Two toothed rings drive each track of a small robot. This is the half nearer the frame. Datum: the ring's frame-side face, z outward.

- Track: 7.5 mm pitch, round bars of 2.8 mm, 20 to a turn. They meet this ring from z = 0 to 2.
- Guide horns on the track sweep in to 17.3 mm from the axis at z = 9.4 to 11.
- Coupling: an 11 mm body ends at z = 3; a 7 mm spigot with flats 5.5 apart goes on to z = 11. An M3 screw runs through the middle.
- Outer half: sits on z = 12.5, centred by a 22.6 mm spigot up to z = 15.6, where its outside is 26 mm across. It has two opposite key slots, 3.2 wide and 2.2 high, in line with a tooth. Up to 0.5 mm of gate may stand on its foot, 4.7 mm off axis, square to the slots.
- 0.16 N m at stall.
- Tank look.
- 6,000 a year.

The horns rule out a straight drum from the ring to the outer half. I make a bell that narrows from 21 mm radius at the ring to 13 mm at the seam, with a 1.6 mm wall. It is moulded in ABS; the mould parts at the ring, and the core forms the bell's inside and the socket.

The socket has 0.24 mm of play across at its mouth. Draft closes that to 0.1 mm at the floor, so the spigot enters easily and ends up snug. At stall the flats see about 3 MPa on average.

The root circle clears the track's bars by 0.03 mm, so they seat close to their true pitch. Each tooth thins by 0.7 mm per face toward its tip, to steer a wandering track back.

Two keys, 3 mm wide and 2 mm high, hold the halves in phase. Two pockets 0.5 mm deep swallow the other half's gate, whichever way round it is fitted. The band and rivet heads are for looks.

The model, in CadQuery:

```python
"""Sprocket inner. The half toward the deck: a riveted ring on a closed bell, with the coupling's socket."""

from math import pi, radians, sin, tan
import cadquery as cq

DRAFT, BLEND = 1, 0.5  # degrees on moulded walls, and the radius of their inside corners
PITCH = 7.5
KNUCKLE_R = 1.4
TEETH = 20
PITCH_R = PITCH / 2 / sin(pi / TEETH)
ROOT_R, TIP_R = PITCH_R - KNUCKLE_R - 0.03, 25.6
TOOTH_ROOT_W, TOOTH_TIP_W = 4.2, 1.6
TOOTH_TAPER = 0.7  # off each face at the tip, so that a tooth steers a track that has walked aside back onto the ring
RING_T = 2
BAND_R, BAND_H, RIVET_R, RIVET_D = (19.2, 21.6), 0.4, 20.4, 1
RIVET_BACK_R = 21.7  # the rivets on the faces between the rings
WAIST_R, FLARE_R, FLARE_ARC, SEAM_Z, SHELL_T = 13, 21, 16, 15.6, 1.6
BOSS_D, BOSS_Z, COLLAR_R = 10.4, 3, 9.5
FLOOR_Z, FLOOR_T = 11, 1.5
HUB_BORE = 9.4
KEY_W = 3
KEY_H = 2
SLIP = 0.2
GATE_ROOM, GATE_POCKET_D = 0.5, 2.4  # room for what is left of a gate, under the outer half's hub
M3_CLEAR = 3.4
SPIGOT_D, SPIGOT_AF = 7, 5.5
SPIGOT_L = FLOOR_Z - BOSS_Z  # it reaches the socket's floor, so the screw clamps through solid plastic


def lean(length):
    """What a wall of this length loses to draft."""
    return length * tan(radians(DRAFT))


def turned(*points):
    """Revolves an outline of (r, z) about z."""
    return cq.Workplane("XZ").polyline(points).close().revolve(360, (0, 0), (0, 1))


def toothed_ring(bore_r):
    root, tip = (ROOT_R - 0.3, TOOTH_ROOT_W / 2), (TIP_R, TOOTH_TIP_W / 2)
    outline = (
        cq.Sketch()
        .polygon([(root[0], -root[1]), (tip[0], -tip[1]), tip, root, (root[0], -root[1])])
        .vertices(">X")
        .fillet(TOOTH_TIP_W / 2)
    )
    tooth = cq.Workplane("XY").placeSketch(outline).extrude(RING_T)
    teeth = cq.Workplane("XY").polarArray(0, 0, 360, TEETH).eachpoint(tooth.val())
    ring = (
        cq.Workplane("XY").circle(ROOT_R).extrude(RING_T)
        .union(teeth)
        .cut(cq.Workplane("XY").circle(bore_r).extrude(RING_T))
    )
    for face, way in ((0, 1), (RING_T, -1)):
        ring = ring.cut(turned((ROOT_R + SLIP, face), (TIP_R + SLIP, face), (TIP_R + SLIP, face + way * TOOTH_TAPER), (TIP_R, face + way * TOOTH_TAPER)))
    return ring


def rivets(r, z, way):
    """A rivet's head at each tooth, up or down from the face at z."""
    head = cq.Solid.makeCone(RIVET_D / 2, RIVET_D / 3, BAND_H, cq.Vector(0, 0, z), cq.Vector(0, 0, way))
    return cq.Workplane("XY").polarArray(r, 0, 360, TEETH).eachpoint(head)


def two_flats(d, across):
    return cq.Sketch().circle(d / 2).rect(across, 2 * d, mode="i")


mouth_r, cup_r, top = FLARE_R - SHELL_T, WAIST_R - SHELL_T, FLOOR_Z + FLOOR_T
mouth = SLIP / 2 + lean(SPIGOT_L)  # the socket's play at its mouth; draft closes it to a tenth at the floor

outline = (
    cq.Workplane("XY")
    .polyline([(mouth_r, 0), (FLARE_R, 0), (FLARE_R, RING_T)])
    .radiusArc((WAIST_R, SEAM_Z), FLARE_ARC)
    .polyline(
        [
            (cup_r, SEAM_Z),
            (cup_r - lean(SEAM_Z - top), top),
            (M3_CLEAR / 2, top),
            (M3_CLEAR / 2, BOSS_Z),
            (BOSS_D / 2, BOSS_Z),
            (BOSS_D / 2 + lean(FLOOR_Z - BOSS_Z), FLOOR_Z - 1),
            (COLLAR_R, FLOOR_Z - 1),
            (COLLAR_R + lean(1), FLOOR_Z),
            (cup_r + 0.5, FLOOR_Z),
        ],
        includeCurrent=True,
    )
    .radiusArc((mouth_r, 1), -FLARE_ARC - SHELL_T)
    .close()
)
section = (
    cq.Sketch()
    .face(outline.val())
    .vertices(
        cq.selectors.NearestToPointSelector((BOSS_D / 2, FLOOR_Z - 1, 0))
        + cq.selectors.NearestToPointSelector((cup_r + 0.5, FLOOR_Z, 0))
    )
    .fillet(BLEND)
)

half = (
    cq.Workplane("XZ").placeSketch(section).revolve(360, (0, 0), (0, 1))
    .union(toothed_ring(FLARE_R - 1))
    .union(turned((mouth_r, 0), (BAND_R[1], 0), (BAND_R[1], -BAND_H), (mouth_r, -BAND_H)))
    .union(rivets(RIVET_R, -BAND_H, -1))
    .union(rivets(RIVET_BACK_R, RING_T, 1))
)

socket = (
    cq.Workplane("XY", origin=(0, 0, BOSS_Z))
    .placeSketch(two_flats(SPIGOT_D + mouth, SPIGOT_AF + mouth))
    .extrude(SPIGOT_L, taper=DRAFT / 2)
)
half = half.cut(socket)

# keys that hold the two rings in phase
keys = (
    cq.Workplane("XY", origin=(0, 0, top))
    .pushPoints([(side * (cup_r - 1), 0) for side in (1, -1)])
    .rect(3, KEY_W)
    .extrude(KEY_H)
)
half = half.union(keys)

# pockets for the outer half's gate, whichever way it is keyed
pockets = (
    cq.Workplane("XY", origin=(0, 0, top - GATE_ROOM))
    .pushPoints([(0, side * HUB_BORE / 2) for side in (1, -1)])
    .circle(GATE_POCKET_D / 2)
    .extrude(GATE_ROOM)
)
half = half.cut(pockets)

result = half
```
